On the back of a robot coupling, one part has to cover a room of 400 V wiring, hold the insulating insert above it and centre the coupling on the robot. The datum is the coupling's back face. Inward there is a 120.4 mm recess, 4 mm deep, then a 100 mm bore in which the insert ends at 10 mm; its wiring cavity is 88 mm wide. Three M3 threads, 8 mm deep, lie in the recess floor on a 110 mm circle. Outward, the robot flange has a 100 mm pilot bore, 10 mm deep. The back face itself must bed on the flange, whose screws carry the tool. The coupling's body is earthed; it and this part are anodised. Contact springs push the insert back with about 100 N. 200 a year, opened only for repairs.

Cover, retainer and pilot share one axis, so one turned piece keeps them concentric. The forces are small, and 6061 aluminium is light and machines well.

The inner spigot is 99.9 mm and reaches 6 mm past the recess floor to meet the insert. The flange is 120 mm across and 3.8 mm thick in its 4 mm recess, so it lies 0.2 mm below the back face and cannot hold the coupling off the robot. The outer pilot is 99.95 mm, for 0.05 mm of play. It stands 8 mm proud with a 1 mm chamfer and leaves 2 mm at the bottom of the robot's bore.

An 88 mm bore, 13 mm deep, continues the wiring cavity and leaves a 5 mm floor and walls of 6 mm. Three countersunk M3 screws are enough for 100 N, and their heads stay below the bedding face.

A loose 400 V wire could make this metal cover live, and anodising on both meeting faces would leave it no sure path to earth. The flange's inner face is therefore masked when the part is anodised, and stays bare. The body's designer is asked to keep the recess floor bare too, from the 100 mm bore out to 120.4 mm. The three screws clamp the two faces together, and continuity to the body's earth is measured at assembly and after each repair.

CAD program (FreeCAD, mm):

```python
"""Centring boss. The cover of the wiring room; it holds the insulating insert and centres the coupling in the robot's flange.

z = 0 is the coupling's front face; its back face, the datum, lies at z = -70, and inward is up.
"""

import math
import FreeCAD as App
import Part
from FreeCAD import Vector

LEAD = 0.5  # chamfer at the end of the inner spigot
SLIP = 0.05
MASTER_T = 70
PILOT_D = 100
INSULATOR_END = -60
INSULATOR_CAVITY_D = 88
BOSS_H = 8
BOSS_WALL = 5
BOSS_PLAY = 0.1
BOSS_FLANGE_D = 120
BOSS_FLANGE_T = 3.8
BOSS_SEAT = 4
BOSS_SCREW_R = 55
BOSS_SCREW_ANGLES = (90, 210, 330)
M3_CLEAR = 3.4
M3_SINK_D = 6.9


def polar(r, angle, z=0):
    return Vector(r * math.cos(math.radians(angle)), r * math.sin(math.radians(angle)), z)


def on_face(r, angles, z=0):
    return [polar(r, a, z) for a in angles]


def turned(profile):
    """Revolves (radius, z) corners about z."""
    points = [Vector(r, 0, z) for r, z in profile]
    half = Part.Face(Part.makePolygon(points + points[:1]))
    return half.revolve(Vector(0, 0, 0), Vector(0, 0, 1), 360)


BOSS_SINKS = on_face(BOSS_SCREW_R, BOSS_SCREW_ANGLES, BOSS_SEAT - MASTER_T - BOSS_FLANGE_T)


def solid_of(outside):
    """Runs from the top down."""
    return outside + [(0, outside[-1][1]), (0, outside[0][1])]


def boss_profile():
    r, pilot, flange, seat, foot = (PILOT_D - BOSS_PLAY) / 2, (PILOT_D - SLIP) / 2, BOSS_FLANGE_D / 2, BOSS_SEAT - MASTER_T, -MASTER_T - BOSS_H
    return [(r - LEAD, INSULATOR_END), (r, INSULATOR_END - LEAD), (r, seat), (flange, seat), (flange, seat - BOSS_FLANGE_T), (pilot, seat - BOSS_FLANGE_T), (pilot, foot + 1), (pilot - 1, foot)]


# the flange's inner face, at z = -66, is masked from anodising: it earths the cover on the bare floor of the body's recess
boss = turned(solid_of(boss_profile()))

cavity_depth = MASTER_T + BOSS_H + INSULATOR_END - BOSS_WALL
boss = boss.cut(Part.makeCylinder(INSULATOR_CAVITY_D / 2, cavity_depth, Vector(0, 0, INSULATOR_END - cavity_depth)))

sink_depth = (M3_SINK_D - M3_CLEAR) / 2
screw_hole = turned([(0, 0), (M3_SINK_D / 2, 0), (M3_CLEAR / 2, sink_depth), (M3_CLEAR / 2, BOSS_FLANGE_T), (0, BOSS_FLANGE_T)])
for place in BOSS_SINKS:
    boss = boss.cut(screw_hole.translated(place))

result = boss
Part.show(result)
```
